Each arm of a drone ends in a pod with a navigation lamp. The part wanted here closes the pod, holds the lamp and traps a tinted ring through which the light leaves sideways.

Datum: the pod's end face on its axis; x outward, in mm.
- The pod has a bore of 18.3, 13 deep. A 2.5 hole from below meets it at x -3.7, for a 2.2 x 6.5 tapping screw whose head seats 10.5 from the axis.
- The ring lies against the end face: bore 18.3, outside 23, length 3.5.
- The lamp is 5 across and 5.6 long, with a flange 5.8 across and 1 thick at its back. Light leaves sideways from its last 2.1. Behind it sits a socket 4.2 x 3, 3 long.
- The lamp goes in from the pod's side and must come out for repair.

Used outdoors among grass, with four per craft: 400 a year.

The light must leave in the ring's plane, between x 0 and 3.5. A step in the bore stops the lamp's flange at x -2, which puts the light at x 0.5 to 2.6, near the ring's middle. The step does not keep the lamp from sliding back toward the pod: a dab of silicone between flange and bore does, and it peels away for a repair.

An 18 mm spigot centres both pod and ring. Within the ring it is cut away to four pillars, so light gets out on all four sides while the pillars hold the cap. The dome's 22 mm rim presses the ring against the pod.

Behind the step the bore is 7 mm, enough for the lamp's socket. The spigot is otherwise solid there, and the screw bites 5 mm of it. Its tip stops 4 mm from the axis, outside the bore. That one screw frees dome, ring and lamp.

The outside is a half ellipsoid 11.5 mm long that sheds grass. Powder-printed PA12 suits this: the cavity behind the pillars would be an undercut in a mould.

The part in FreeCAD (millimetres):

```python
"""Dome. Closes the pod and holds the side-emitting lamp in the plane of the ring; x = 0 is the pod's end face."""

import math

import FreeCAD as App
import Part
from FreeCAD import Vector

TAPPING_PILOT = 1.7
BLOCK_END = 27
RING_L = 3.5
DOME_D = 22
DOME_L = 11.5
SPIGOT_D = 18
SPIGOT_L = 7
DOME_SCREW_X = 23.3
LAMP_X = -3


def turned(profile):
    """A profile of (radius, length) points, revolved about x."""
    points = [Vector(x, 0, r) for r, x in profile]
    face = Part.Face(Part.makePolygon(points + points[:1]))
    return face.revolve(Vector(0, 0, 0), Vector(1, 0, 0), 360)


def quarter_ellipse(length, radius):
    """The arc from the dome's tip to its rim, in the XZ plane."""
    ellipse = Part.Ellipse(Vector(RING_L + length, 0, 0), Vector(RING_L, 0, radius), Vector(RING_L, 0, 0))
    return ellipse.toShape(0, math.pi / 2)


outer_l, outer_r = DOME_L, DOME_D / 2
inner_l, inner_r = DOME_L - 1.6, SPIGOT_D / 2 - 1.6
shell = Part.Face(Part.Wire([
    quarter_ellipse(outer_l, outer_r),
    Part.makeLine(Vector(RING_L, 0, outer_r), Vector(RING_L, 0, inner_r)),
    quarter_ellipse(inner_l, inner_r),
    Part.makeLine(Vector(RING_L + inner_l, 0, 0), Vector(RING_L + outer_l, 0, 0)),
])).revolve(Vector(0, 0, 0), Vector(1, 0, 0), 360)

spigot = turned([(3.5, -SPIGOT_L), (SPIGOT_D / 2 - 0.6, -SPIGOT_L), (SPIGOT_D / 2, 0.6 - SPIGOT_L), (SPIGOT_D / 2, RING_L), (SPIGOT_D / 2 - 1.6, RING_L),
                 (SPIGOT_D / 2 - 1.6, -0.8), (2.65, -0.8), (2.65, LAMP_X + 1), (3.5, LAMP_X + 1)])

# light windows
spigot = spigot.cut(Part.makeBox(RING_L, DOME_D, 8.5, Vector(0, -DOME_D / 2, -8.5 / 2)))
spigot = spigot.cut(Part.makeBox(RING_L, 8.5, DOME_D, Vector(0, -8.5 / 2, -DOME_D / 2)))

spigot = spigot.cut(Part.makeCylinder(TAPPING_PILOT / 2, DOME_D, Vector(DOME_SCREW_X - BLOCK_END, 0, 0), Vector(0, 0, -1)))

dome = shell.fuse(spigot).removeSplitter()

result = dome
Part.show(result)
```
